- Carries cooling water round the underside of a vacuum pump's base and takes up to 150 W from it.
- Datum: the pump's axis and the base's underside.
- Bed: a ring groove, open below, of 43 mm mean radius and 9 mm width. Its rounded top is 13.65 mm above the underside. A soft heat-conducting filler takes up the play.
- Each end enters a brass block through an 8.0 mm socket, 5.5 mm deep. The socket axes lie 9.5 mm above the underside, tangent to the 43 mm circle.
- Between the two socket mouths the ring runs through 274°.
- Water: 50 l/h, 15 to 35 °C, up to 6 bar. The joints must stay tight for the pump's life.
- 2,000 a year.

One unbroken tube leaves only its two ends to seal. Copper conducts well, bends cold and solders to brass. I use stock 5/16 inch tube, 7.94 mm outside, which leaves 0.03 mm a side in the 8 mm sockets: a gap that draws solder in.

The wall is 0.8 mm. At 6 bar it carries 0.6 × 3.17/0.8 = 2.4 MPa, so pressure doesn't decide it. It keeps the tube round in the bend and leaves a 6.3 mm bore, where 50 l/h flows at 0.44 m/s.

The shape is a single arc of 43 mm radius over 274°, more than five times the tube's diameter, so it bends without kinking. A straight 5 mm at each end goes into the sockets, since a curved end would jam. The bed leaves about 0.5 mm a side for the scatter of the bend.

CAD program (CadQuery, mm):

```python
"""Cooling tube. The origin lies on the pump's axis, 9.5 mm above the base's underside; z points up."""

import math

import cadquery as cq

BLOCK_TO = 43
LOOP_R = 43
TUBE_IN = 5
TUBE_D = 7.94
TUBE_WALL = 0.8

c = math.cos(math.radians(BLOCK_TO))
s = math.sin(math.radians(BLOCK_TO))
arc_x, arc_y = LOOP_R * c, LOOP_R * s
lead_x, lead_y = arc_x + TUBE_IN * s, arc_y - TUBE_IN * c

path = (
    cq.Workplane("XY")
    .moveTo(lead_x, lead_y)
    .lineTo(arc_x, arc_y)
    .threePointArc((-LOOP_R, 0), (arc_x, -arc_y))
    .lineTo(lead_x, -lead_y)
)

result = (
    cq.Workplane(cq.Plane(origin=(lead_x, lead_y, 0), xDir=(0, 0, 1), normal=(-s, c, 0)))
    .circle(TUBE_D / 2)
    .circle(TUBE_D / 2 - TUBE_WALL)
    .sweep(path)
)
```
